- Holds the skins of a wing's 1.3 m centre section in shape and ties them to the spar. Eight in each aircraft, 1,600 a year; the outermost on each side also closes the section.
- Datum: trailing edge; y forward, z up from the chord plane.
- Outer surface: 1 mm above and below at y = 0, rising 8° above and falling 4° below up to y = 100, then curving to a nose at y = 300. It is 34 mm thick at the spar. Skins are 0.9 mm.
- A bonded strip, 1.2 mm thick, lines the nose ahead of y = 286.
- Spar: 25 mm tube at (188, 5.5).
- Two 3 mm upright webs run through all ribs, at y = 50 to 53 and 117 to 120.
- At the end ribs only: 8 mm pin at (105, 3.5), connector 18 × 9 at (145, 4), tongue 14 × 6 at (262, 3). Leads reach the connector from inboard.
- Lift per rib: about 25 N.

With 25 N on each rib, stiffness and bonding edge matter more than strength. I laser-cut it from 3 mm birch plywood.

The chord is constant, so one pattern can serve all eight places. Every rib therefore has the end rib's holes for pin, connector and tongue. The inner ribs lose a little wood, and the connector's hole becomes the way for the leads.

The outline lies 1.05 mm inside the surface, for skin and glue, and stops at y = 285 behind the nose strip. The spar hole is 25.2 mm and leaves about 3.5 mm of wood above and below, so the ring stays closed round the tube.

For the webs I cut 3.2 mm slots from the lower edge to half height. Webs slotted from above then interlock with the ribs and set their spacing before the glue goes on. Two rounded windows, ahead of the spar and near the rear, save weight.

The model, in FreeCAD:

```python
"""Centre rib, drawn flat: x runs forward from the trailing edge and y up from the chord plane (the brief's y and z); z is its thickness."""

import FreeCAD as App
import Part
from FreeCAD import Vector
from math import radians, tan

UPPER, LOWER = 1, -1
SKIN = 0.9
RIM, BOND = 0.09, 0.15  # half the glue line at a seam, the glue line under a skin
RIB = 3
PRINTED = 1.2
NOSE_LAP = 0.75
EDGE, WEDGE = 1, 100
CHORD = 300
SLOPES = {UPPER: 8, LOWER: 4}
PIN = (105, 3.5, 8)  # y, z, diameter
PLUG, LOCK = (145, 4), (262, 3)
CENTRE_SPAR = (188, 5.5, 25)  # y, z, diameter
CENTRE_WEBS = {"rear": 50, "front": 117}
PLUG_SIZE = (18, 9, 10)
TONGUE_SIZE = (14, 6)


def slope(angle):
    return tan(radians(angle))


def block(x, y, width, depth):
    """A cutter through the rib, from its low corner."""
    return Part.makeBox(width, depth, RIB + 2, Vector(x, y, -1))


def opening(u, v, radius):
    box = block(u[0], v[0], u[1] - u[0], v[1] - v[0])
    return box.makeFillet(radius, [e for e in box.Edges if e.BoundBox.ZLength > 1])


def pocket(centre, width, depth, radius):
    x, y = centre
    return opening((x - width / 2, x + width / 2), (y - depth / 2, y + depth / 2), radius)


def hole(x, y, d):
    return Part.makeCylinder(d / 2, RIB + 2, Vector(x, y, -1))


def nose_poles(chord, angle, inset=0.0):
    """Bezier poles (y, height) from the end of the wedge to the leading edge."""
    run = chord - WEDGE
    crest = EDGE + (WEDGE + 0.45 * run) * slope(angle)
    return [
        (WEDGE, EDGE + WEDGE * slope(angle) - inset),
        (WEDGE + 0.45 * run, crest - inset),
        (WEDGE + 0.85 * run - inset / 2, 0.94 * crest - inset),
        (chord - inset, 0.47 * crest - 0.7 * inset),
        (chord - inset, RIM),
    ]


def bezier(poles, t):
    while len(poles) > 1:
        poles = [(a[0] + (b[0] - a[0]) * t, a[1] + (b[1] - a[1]) * t) for a, b in zip(poles, poles[1:])]
    return poles[0]


def height(chord, angle, y, inset=0.0):
    if y <= WEDGE:
        return EDGE + y * slope(angle) - inset
    poles, low, high = nose_poles(chord, angle, inset), 0, 1
    for _ in range(40):
        middle = (low + high) / 2
        if bezier(poles, middle)[0] < y:
            low = middle
        else:
            high = middle
    return bezier(poles, low)[1]


def line(a, b):
    return Part.LineSegment(a, b).toShape()


def curve(poles):
    nose = Part.BezierCurve()
    nose.setPoles(poles)
    return nose.toShape()


def section(chord, slopes, inset, start):
    upper, lower = [[Vector(y, face * z, 0) for y, z in nose_poles(chord, slopes[face], inset)] for face in (UPPER, LOWER)]
    upper_rear, lower_rear = [Vector(start, face * height(chord, slopes[face], start, inset), 0) for face in (UPPER, LOWER)]
    return Part.Wire([
        line(lower_rear, lower[0]),
        curve(lower),
        line(lower[-1], upper[-1]),
        curve(upper[::-1]),
        line(upper[0], upper_rear),
        line(upper_rear, lower_rear),
    ])


def rib_cutouts():
    """Holes for the spar, the pin, the plug or lead and the lock tongue."""
    return [
        hole(CENTRE_SPAR[0], CENTRE_SPAR[1], CENTRE_SPAR[2] + 0.2),
        hole(PIN[0], PIN[1], PIN[2] + 0.2),
        pocket(PLUG, PLUG_SIZE[0] + 0.2, PLUG_SIZE[1] + 0.2, 1),
        pocket(LOCK, TONGUE_SIZE[0] + 0.3, TONGUE_SIZE[1] + 0.3, 0.5),
    ]


def blunt(chord):
    """A rib ends behind the nose's strip."""
    end = bezier(nose_poles(chord, 0, SKIN + BOND + PRINTED), NOSE_LAP)[0] - 0.5
    return block(end, -30, 30, 60)


def centre_web_heights(name):
    return [face * height(CHORD, SLOPES[face], CENTRE_WEBS[name], SKIN + 0.1) for face in (LOWER, UPPER)]


rib = Part.Face(section(CHORD, SLOPES, SKIN + BOND, 12)).extrude(Vector(0, 0, RIB))

cuts = rib_cutouts()
cuts.append(opening((212, 244), (-4, 13), 6))
cuts.append(opening((62, 92), (-1.5, 5.5), 3))
cuts.append(blunt(CHORD))
for name, y in CENTRE_WEBS.items():
    top = sum(centre_web_heights(name)) / 2
    cuts.append(block(y - 0.1, top - 30, RIB + 0.2, 30))

for cutter in cuts:
    rib = rib.cut(cutter)

result = rib
Part.show(result)
```
